A hollow motor shaft drives the strain wave gear of a small robot joint at 5,900 rpm, with up to 0.06 N m. Distances run back from its front end:

- 0 to 3.5: the gear's flexible ball bearing, pressed on an oval of 14.8 × 14.4 made of four tangent arcs. It must run true to the journals.
- 4.9 to 8.9: ball bearing 15×21×4, fitted from the front; it locates the shaft both ways.
- 11.7 to 22.2: magnet rotor, 14 bore, bonded on from the rear.
- 25.6 to 29.6: ball bearing 12×18×4, fitted from the rear.
- From 29.6: a code ring, 2.5 of it on the shaft. Its first 1 is plain, to clear the run-out of the shaft's thread; the other 1.5 has an M11×0.35 thread.
- Through the middle: a tube 7.92 across that turns the other way. A seal 8×11×2 between the two sits flush with the front end.

Our grinders do round work only. We need 2,000 a year.

The oval is the hard part: it can't be ground here, and hardening after milling would distort it. I use 42CrMo4 that is hard as sold, turn it, grind the journals, and finish-mill the oval last from them.

The journals are 15.01 and 12.01, a light press fit. Between front journal and cam the shaft is 14.96 at most, so the front bearing slides over without a mark. A 16.8 collar stands between that bearing and the rotor, and stops both. The rotor's seat is 13.94, with 0.06 for the bond.

The bore is 8.8, which leaves 0.44 all round the tube. At the front it opens to 11 for 2 mm to seat the seal. Under the oval's narrow side that still leaves (14.4 − 11) / 2 = 1.7 of steel. The rear end is 11 across for the code ring's thread, with a shoulder at 29.6 to seat it.

The model, in FreeCAD:

```python
"""Mini camshaft. z = 0 is the plane the joint stands on; +z points to the shaft's front end, which is at z = 43.4."""

import math
import FreeCAD as App
import Part
from FreeCAD import Vector

EDGE = 0.2  # break on every turned edge
BOND_GAP = 0.06  # on diameter, for retaining compound
BEARING_GRIP = 0.01  # k5 journals
WALL = 0.8  # shoulders behind bearings and seals
TURN_ROOM = 1  # air round the stator's end turns
CODE_TOP = 11
CODE_SEAT = 13.8  # the camshaft's shoulder for the motor code ring

# outside
housing_z, face = 18, 37.3

# size 8 gear
gear_w, cam, boss_h = 3.5, (14.8, 14.4), 2

# motor; its sealed front bearing keeps the gear's grease out
end_turn, rotor_bore = 1.8, 14
front_bore, front_width = 15, 4
rear_bore, rear_width = 12, 4
tube_d, tube_seal = 8, (11, 2)

# rear end
code_thread = 11

# heights that follow from the sizes
boss_top = face + boss_h
gear_z = boss_top + 0.6
gear_top = gear_z + gear_w
front_z = boss_top - WALL - front_width
stack_top = front_z - TURN_ROOM - end_turn
rear_z = housing_z - 0.2 - rear_width


def broken(section):
    """The section with a chamfer on each square outside corner."""
    section = [p for p, q in zip(section, section[1:] + section[:1]) if math.dist(p[:2], q[:2]) > 1e-6]
    points = [Vector(p[0] / 2, p[1], 0) for p in section]
    sense = sum(a.cross(b).z for a, b in zip(points, points[1:] + points[:1]))
    out = []
    for k, p in enumerate(points):
        back, on = points[k - 1] - p, points[(k + 1) % len(points)] - p
        size = section[k][2] if len(section[k]) > 2 else min(EDGE, back.Length / 2.5, on.Length / 2.5)
        if abs(back.dot(on)) < 1e-6 and on.cross(back).z * sense > 0:
            out += [p + back * (size / back.Length), p + on * (size / on.Length)]
        elif abs(on.cross(back).z) > 1e-9:
            out.append(p)
    return [(round(2 * p.x, 4), round(p.y, 4)) for p in out]


def half_section(section):
    points = [Vector(d / 2, 0, z) for d, z in section]
    return Part.Face(Part.makePolygon(points + points[:1]))


def oval(major, minor, z=0):
    """The wave generator's outline: four tangent arcs."""
    shift = (major - minor) / 2 / (2 - math.sqrt(2))
    small = major / 2 - shift
    x, y = shift + small / math.sqrt(2), small / math.sqrt(2)
    corners = [Vector(x, -y, z), Vector(x, y, z), Vector(-x, y, z), Vector(-x, -y, z)]
    middles = [Vector(major / 2, 0, z), Vector(0, minor / 2, z), Vector(-major / 2, 0, z), Vector(0, -minor / 2, z)]
    arcs = [Part.Arc(corners[k], middles[k], corners[(k + 1) % 4]).toShape() for k in range(4)]
    return Part.Face(Part.Wire(arcs))


def camshaft_section():
    front, rear = front_bore + BEARING_GRIP, rear_bore + BEARING_GRIP
    # the land ahead of the front journal; the bearing passes over it without a mark
    land, land_z = front_bore - 0.04, front_z + front_width + 0.2
    collar, seat, stub = front_bore + 1.8, rotor_bore - BOND_GAP, rear_bore - BOND_GAP
    rear_top, end = rear_z + rear_width, CODE_TOP + 0.3
    cam_d = cam[0] + 0.1
    (seal_od, seal_w), bore = tube_seal, tube_d + 0.8
    return broken([
        (code_thread, end), (code_thread, CODE_SEAT), (stub, CODE_SEAT),
        (stub, rear_z), (rear, rear_z + 0.3), (rear, rear_top), (seat, rear_top), (seat, stack_top), (collar, stack_top), (collar, front_z),
        (front, front_z), (front, land_z - 0.2), (land, land_z), (land, gear_z - 0.5), (cam_d, gear_z - 0.2), (cam_d, gear_top, 0.5),
        (seal_od, gear_top), (seal_od, gear_top - seal_w), (bore, gear_top - seal_w), (bore, end)])


def camshaft():
    """The oval lifts the teeth by one module."""
    part = half_section(camshaft_section()).revolve(Vector(0, 0, 0), Vector(0, 0, 1), 360)
    # the tools run on past the front end
    height = gear_w + 1
    ring = Part.makeCylinder(front_bore, height, Vector(0, 0, gear_z))
    ring = ring.cut(oval(*cam, gear_z - 1).extrude(Vector(0, 0, height + 2)))
    return part.cut(ring)


result = camshaft()
Part.show(result)
```
